- A thin facing for the sloping control face of a laboratory machine; it gives a smooth surface that can be wiped with 70% ethanol.
- Datum: u across from the centre line, v up the slope.
- It is glued to a flat plastic face that reaches u ±131 and up to v 98. The face's lower edge is curved: v −41 in the middle, −10.5 at u ±114.
- Three keys, 13 mm across, move through it at (−90, 35), (90, 53) and (90, 20).
- A display frame is glued on top. Its collar, 120.4 × 91.4 mm and centred at (0, 35), passes through, with a 0.6 mm radius at its root. The frame's rim reaches u ±64.
- A 6 mm knob shaft stands at (0, −30).
- Needed: 600 a year.

Ethanol and wiping point to polyester film. I take 0.5 mm PET, stiff enough to lie flat across the openings, and cut it by laser, so there is no die to pay for.

The key holes are 14.4 mm, 0.7 mm clear all round, so a key can't drag on the edge. The window is 122 × 93 mm. That leaves 0.8 mm round the frame's collar, more than the 0.6 mm radius at its root, so the frame sits flat; its rim still covers the cut edge at the sides by 3 mm.

The outline is 228 mm wide with its top at v 88. Below, one arc of 209 mm radius runs 12 to 15 mm inside the face's curved edge, so the two lines look parallel. It crosses v −29 in the middle, so the 9 mm opening for the knob's shaft becomes a notch in the edge.

CAD program (OpenSCAD, mm):

```openscad
// Overlay.

$fn = 96;

SCREEN = [117, 88];
SCREEN_UP = 35;
KNOB_UP = -30;
KEYS = [[-90, 35], [90, 53], [90, 20]];
KEY_D = 13;
FOIL = 0.5;
eps = 0.01;

module rounded_rectangle(size, r) {
    offset(r = r)
        square([size[0] - 2 * r, size[1] - 2 * r], center = true);
}

// Window, key holes and knob hole, in the plane of the slope.
module control_openings(margin) {
    translate([0, SCREEN_UP])
        rounded_rectangle([SCREEN[0] + 2 * margin, SCREEN[1] + 2 * margin], 3);
    for (p = KEYS)
        translate(p)
            circle(KEY_D / 2 + 0.7);
    translate([0, KNOB_UP])
        circle(4.5);
}

// The overlay's outline: straight above, on one arc below.
module smile(half, top) {
    intersection() {
        translate([0, top - 100])
            rounded_rectangle([2 * half, 200], 4);
        translate([0, 180])
            circle(209, $fn = 720);
    }
}

difference() {
    linear_extrude(FOIL)
        smile(114, 88);
    translate([0, 0, -eps])
        linear_extrude(FOIL + 2 * eps)
            control_openings(2.5);  // clears the radius at the root of the display frame's collar
}
```
